Eight arms carry the rotors of a heavy camera drone. Design the long member of one arm. Distances run outward from its inner end.

- A split sleeve with a 35.05 mm bore grips it from 0 to 59 mm. An M4 bolt crosses the sleeve horizontally at 8 mm.
- Two split clamps with the same bore, each 10 mm wide, are centred at 576 and 673 mm and carry the motor. The outer clamp ends flush with the member.
- The rotor's axis is at 623 mm. Worst load there: 125 N upward. In hover it is 28 N.
- Two 4 mm power leads and a 1.8 mm signal lead come in at the inner end. They must emerge on top, ahead of a speed controller that starts at 463 mm. A bought rubber edge lining, made for a slot of 26 × 14 mm, keeps them off the bare metal there.
- Weight counts directly against flight time.
- Dry outdoor use; 480 a year.

Bending at the mouth of the sleeve decides the section: 125 N × (623 − 59) mm = 70.5 N m. The bores fix the outside at 35 mm, so the wall is what I can choose.

With 0.8 mm the section modulus is 719 mm³ and the stress 98 MPa, well below the yield of 6061-T6. In hover the rotor rises about 2 mm. The tube weighs about 157 g; a 1.5 mm wall would weigh nearly twice as much.

It is drawn tube, sawn to 678 mm, with two cut features:

- A rounded slot, 26 × 14 mm, through the upper wall only, from 414 to 440 mm. The leads leave there, 23 mm before the controller. The bending moment has fallen to about a third by then, so the slot is not the weakest place.
- A 4.1 mm hole straight across at 8 mm for the bolt. It lies at mid-height, where vertical bending causes no stress.

Black anodising protects it outdoors.

CAD program (CadQuery, mm):

```python
"""Arm tube. x runs outward from the drone's centre, so the inner end is at x = 177; z is up."""

import cadquery as cq

TUBE_D, TUBE_WALL, TUBE_START, TUBE_END = 35, 0.8, 177, 855
ROOT_BOLT_X = 185
ARM_BOLT_HOLE = 4.1
WIRE_SLOT_X, WIRE_SLOT = 604, (26, 14)

tube = (
    cq.Workplane("YZ", origin=(TUBE_START, 0, 0))
    .circle(TUBE_D / 2)
    .circle(TUBE_D / 2 - TUBE_WALL)
    .extrude(TUBE_END - TUBE_START)
)

wire_slot = (
    cq.Workplane("XY", origin=(WIRE_SLOT_X, 0, 0))
    .slot2D(*WIRE_SLOT)
    .extrude(TUBE_D)
)

root_bolt = (
    cq.Workplane("XZ", origin=(ROOT_BOLT_X, TUBE_D / 2, 0))
    .circle(ARM_BOLT_HOLE / 2)
    .extrude(TUBE_D)
)

result = tube.cut(wire_slot).cut(root_bolt)
```
